Between motor and thumb shaft of a prosthetic hand runs a two-step idler. Its small pinion exists already; the large wheel is wanted.

- Driven by a 14-tooth steel pinion, module 0.5, 20° pressure angle, profile shift +0.3, face 2.4 mm wide, at a centre distance of 11 mm.
- Reduction in this stage: 30 to 14.
- It is fixed on the small pinion's knurled hub, 4.82 mm in diameter and 2.2 mm long, against the ends of that pinion's teeth. The two must turn as one. The pinion runs on a fixed 2.5 mm pin, in a bore of 2.52 mm.
- The case's lid is 2.3 mm above those tooth ends, and the wheel must not rub on it.
- Torque: up to 0.5 N m when the thumb is knocked.
- Greased; ten a year.

Thirty teeth with a shift of -0.3 balance the driving pinion's +0.3, so the centre distance stays at 11 mm. The tip diameter is 15.7 mm.

Height is scarce. The wheel is a plain disc 2 mm thick, which leaves 0.3 mm under the lid. A hub of its own or a set screw would not fit, so the 4.8 mm bore is pressed on the knurled hub, 0.02 mm oversize, until the wheel seats on the pinion's teeth. The knurl carries the torque, and the seat keeps the wheel square. Pressing closes the pinion's bore by up to 0.01 mm, half its play on the pin, so the bore is reamed to 2.52 mm again afterwards. A small chamfer of 0.2 mm at the bore helps it start.

At 0.5 N m the teeth carry 0.5 / 0.0075 = 67 N, light work for 42CrMo4. The blank is turned from bar and the teeth are hobbed.

The model, in CadQuery:

```python
"""Idler wheel."""

import math
import cadquery as cq

MODULE, PRESSURE, BACKLASH = 0.5, 20, 0.04

IDLER_TEETH, IDLER_SHIFT, IDLER_FACE = 30, -0.3, 2
GEAR_EDGE = 0.2
IDLER_HUB_D = 4.8


def flank(count, shift=0):
    """Root, middle and tip of an involute flank: radius, and angle from the tooth's middle."""
    pitch_r, pressure = MODULE * count / 2, math.radians(PRESSURE)
    base_r, middle_r = pitch_r * math.cos(pressure), pitch_r + shift * MODULE
    involute = lambda a: math.tan(a) - a
    at_base = (math.pi / 2 + 2 * shift * math.tan(pressure)) / count - BACKLASH / 2 / pitch_r + involute(pressure)
    return [(r, at_base - involute(math.acos(min(base_r / r, 1)))) for r in (middle_r - 1.25 * MODULE, middle_r, middle_r + MODULE)]


def teeth(count, shift=0):
    """The outline of an involute gear with a tooth on +x."""
    step, form = 2 * math.pi / count, flank(count, shift)
    side = lambda a, way: [(r * math.cos(a + way * half), r * math.sin(a + way * half)) for r, half in form]
    outline = cq.Workplane("XY").moveTo(*side(0, -1)[0])
    for k in range(count):
        up, down, following = side(k * step, -1), side(k * step, 1), side((k + 1) * step, -1)
        outline = outline.threePointArc(up[1], up[2]).lineTo(*down[2]).threePointArc(down[1], down[0])
        if k < count - 1:
            outline = outline.lineTo(*following[0])
    return outline.close()


bore = IDLER_HUB_D

result = (
    teeth(IDLER_TEETH, IDLER_SHIFT)
    .extrude(IDLER_FACE)
    .faces(">Z")
    .workplane(origin=(0, 0, 0))
    .cskHole(bore, bore + 2 * GEAR_EDGE, 90)
    .faces("<Z")
    .workplane(origin=(0, 0, 0))
    .cskHole(bore, bore + 2 * GEAR_EDGE, 90)
)
```
